Each of the lathe's two turrets has a tool disc that is hollow and open at the front. Please design the lid that keeps chips and coolant out of the tool drive inside. It turns with the disc, and it has to come off for greasing.

Take the disc's front face as datum. The opening is 280 mm in diameter, with four M6 threads round it on a 305 mm circle. Inside, screw heads on the drive, which stands still, come to within 5.7 mm of the front face. Tool holders overhang the front outside a diameter of 410 mm, and must be free to come and go. Coolant arrives at 5 bar, with hot chips, and long chips wind round anything that sticks out. We need 80 a year.

A plain turned lid with an O-ring behind its rim does this job. It is cut from a flame-cut C45 round, which stands up to hot chips.

A 279.9 mm spigot centres it in the opening. The spigot goes in only 3 mm, which leaves 2.7 mm to the screw heads of the standing drive, and its edge is chamfered so that it finds the bore.

The rim is 356 mm in diameter. It laps the disc's face by 38 mm all round and stays 27 mm inside the tool holders. It is 10 mm thick because of the screws: 3 mm under each M6 head and a counterbore 7 mm deep. The heads are 6 mm high, so they lie 1 mm below the surface, where chips can't catch on them. The outer edge is bevelled, and the middle is dished by 4 mm.

A bare rim doesn't keep coolant out: the screws are 240 mm apart, and coolant creeps in through the joint and the screw holes. So the back of the rim has a groove for a 280 x 3 mm O-ring, which seals inside the screws. The groove is 284 mm in diameter inside, 292 mm outside and 2.3 mm deep, so the lid squeezes the ring by 0.7 mm. The ring is stretched onto the groove's inner wall, which holds it when the lid comes off for greasing.

CAD program (build123d, mm):

```python
"""Disc cover. z = 0 is the middle of the disc's width: the disc's front face, the brief's datum, is at z = -50, and the lid's outside looks toward -z."""

import math
from build123d import *

PLATE = 3
DISC_WIDTH = 100
DISC_ROOM = 280
ORIGIN = Location()
PX = (1, 0, 0)
PY = (0, 1, 0)
PZ = (0, 0, 1)
NZ = (0, 0, -1)
CUT = Mode.SUBTRACT


def frame(origin, z, x=None):
    return Plane(origin, x_dir=x or (PY if abs(z[0]) > 0.99 else Vector(PX) - Vector(z) * z[0]), z_dir=z).location


def polar(r, angle):
    return r * math.cos(math.radians(angle)), r * math.sin(math.radians(angle))


CLEARANCE = {4: 4.5, 5: 5.5, 6: 6.6, 8: 9, 10: 11, 12: 13.5, 16: 17.5}
LONG_PATTERN, WIDE_CLEARANCE = 800, {5: 6.8, 6: 7.8, 10: 12.5, 12: 14.5}  # holes far apart in a panel take up the scatter of the frame behind it
COUNTERBORE = {4: 8, 5: 10, 6: 11, 8: 15, 10: 18, 12: 20, 16: 26}


class Screws:
    """A pattern of screws: each place is under a head, with z out of the work; grip is what they pass before their thread."""
    def __init__(self, d, length, grip, places, sunk=0, head="Cap"):
        self.d, self.length, self.grip, self.places, self.sunk, self.head = d, length, grip, places, sunk, head

    def at(self, *frames):
        return Screws(self.d, self.length, self.grip, [f * p for f in frames for p in self.places], self.sunk, self.head)

    @property
    def clearance(self):
        long = self.grip <= 2 * PLATE and max((place.position - self.places[0].position).length for place in self.places) > LONG_PATTERN
        return (WIDE_CLEARANCE if long else CLEARANCE)[self.d]

    @property
    def name(self):
        return f"{self.head} screw M{self.d}x{self.length}"


def circle(d, z, count, start=0, way=PZ):
    return [frame((*polar(d / 2, start + 360 * k / count), z), way) for k in range(count)]


DISC_COVER_SCREWS = Screws(6, 20, 3, circle(305, -DISC_WIDTH / 2 - 3, 4, 11.25, NZ), 7)


def outline(corners, radius=0):
    """A polygon with rounded corners; a corner's third value is its own radius."""
    with BuildSketch() as section:
        Polygon(*[c[:2] for c in corners], align=None)
        radii = [c[2] if len(c) > 2 else radius for c in corners]
        for r in sorted(set(radii) - {0}):
            fillet([section.vertices().sort_by_distance((*c[:2], 0))[0] for c, own in zip(corners, radii) if own == r], r)
    return section.sketch


def turned(profile, mode=Mode.ADD, at=ORIGIN):
    """Revolves (diameter, z) corners about z."""
    with BuildPart(mode=Mode.PRIVATE) as body:
        revolve(Plane.XZ * outline([(d / 2, *rest) for d, *rest in profile]), Axis.Z)
    add([place * body.part for place in (at if isinstance(at, (list, tuple)) else [at])], mode=mode)


def stepped(start, *steps, mode=Mode.ADD, at=ORIGIN):
    """A shaft or bore from z = start, in steps of (diameter, z at its end)."""
    profile = [(0, start)]
    for d, z in steps:
        profile += [(d, profile[-1][1]), (d, z)]
    turned([*profile, (0, profile[-1][1])], mode, at)


def drill(*patterns, mode=CUT):
    """Clearance holes, counterbored where the heads are sunk."""
    for s in patterns:
        stepped(-s.grip, (s.clearance, 0), *([(COUNTERBORE[s.d], s.sunk)] if s.sunk else []), mode=mode, at=s.places)


RING_GROOVE = ((292, 0), (292, -2.3), (284, -2.3), (284, 0))  # in the rim's back, for an O-ring 280 x 3 inside the screws
DISC_COVER_SECTION = [(d, z - DISC_WIDTH / 2) for d, z in ((0, -6), (250, -6), (258, -10), (350, -10), (356, -7), (356, 0), *RING_GROOVE, (DISC_ROOM - 0.1, 0), (DISC_ROOM - 0.1, 2), (DISC_ROOM - 2.1, 3), (0, 3))]

with BuildPart() as cover:
    turned(DISC_COVER_SECTION)
    drill(DISC_COVER_SCREWS)

result = cover.part
```
